Eight of these per robot, 1,600 a year, hold two steel plates apart in a wheeled base and carry on into the pillars above.

Take the lower plate's top face as zero. That plate is 6.35 mm thick with a 9.3 mm hole. It is held from below by an M6 x 12 screw with a flanged head. The upper plate's underside is at 64.65 mm; it is also 6.35 mm thick, with a 6.3 mm hole. On top of it stands a pillar, 15.9 mm in diameter, with an M6 thread 15 mm deep in its end.

When the robot leans back, the lower plate is pushed up with 250 N, shared mainly by two spacers. The nearest moving part is a swinging castor wheel, at worst 14 mm from a spacer's axis. Fitters work from above, with little room for tools between the plates.

The spacer is turned in one piece from 15.875 mm 6061 bar, the pillar's own diameter, so only the ends are cut.

At the top an integral M6 stud, 17 mm long, passes through the upper plate and reaches 10.6 mm into the pillar. Screwing the pillar down clamps the plate, with no loose stud or nut. The thread starts 3 mm above the shoulder, still inside the plate.

The lower end has a 9 mm spigot, which locates the spacer in its hole. It is 5 mm long, shorter than the plate is thick, so the screw's head pulls on the plate and not on the spigot. An M6 thread 15 mm deep takes that screw.

The push is no issue: 125 N on about 106 mm² of shoulder is roughly 1.2 MPa. The weak spot is the stud, when the pillar is tightened. The 10 N m usual for a steel M6 would pull it with about 8.3 kN, which is 415 MPa on its 20.1 mm², and 6061-T6 breaks at about 310 MPa. So the pillar must be tightened to 4 N m at most: that still clamps with 3.3 kN, at about 165 MPa. Aluminium saves weight and needs no plating.

The model, in CadQuery:

```python
"""Castor spacer."""

import cadquery as cq

PLATE = 6.35
PITCH = {3: 0.5, 4: 0.7, 5: 0.8, 6: 1.0}  # ISO 261 coarse
POST_THREAD = {4: 11, 5: 13, 6: 15}  # depth in the end of a post
LEAD_IN = 0.5
BOTTOM_Z = 24
BOTTOM_TOP = BOTTOM_Z + PLATE
CASTOR_H = 95
PILLAR_D = 15.875
SPACER_SPIGOT = (9, 5)
SPACER_STUD = (3, 17)


def turned(corners):
    """Revolves a half section (radius, z) into a piece."""
    return cq.Workplane("XZ").polyline(corners).close().revolve(360, (0, 0), (0, 1))


def tapped(piece, face, d, depth):
    """Blind threads, drilled three pitches deeper."""
    return (
        piece.faces(face).workplane(origin=(0, 0, 0)).hole(d, depth)
        .faces(face).workplane(origin=(0, 0, 0)).hole(d - PITCH[d], depth + 3 * PITCH[d])
    )


def spacer_ends():
    """The outline from each end to the bar: a stud for castor plate and pillar, a spigot for the bottom plate."""
    r, spigot, c, top = PILLAR_D / 2, SPACER_SPIGOT[0] / 2, LEAD_IN, CASTOR_H - BOTTOM_TOP
    tip, foot = top + SPACER_STUD[1], -SPACER_SPIGOT[1]
    return [(2.2, tip), (3, tip - 0.8), (3, top), (r - c, top), (r, top - c)], [(spigot - c, foot), (spigot, foot + c), (spigot, 0), (r - c, 0), (r, c)]


upper, lower = spacer_ends()
piece = turned([(0, upper[0][1])] + upper + lower[::-1] + [(0, lower[0][1])])
result = tapped(piece, "<Z", 6, POST_THREAD[6])
```
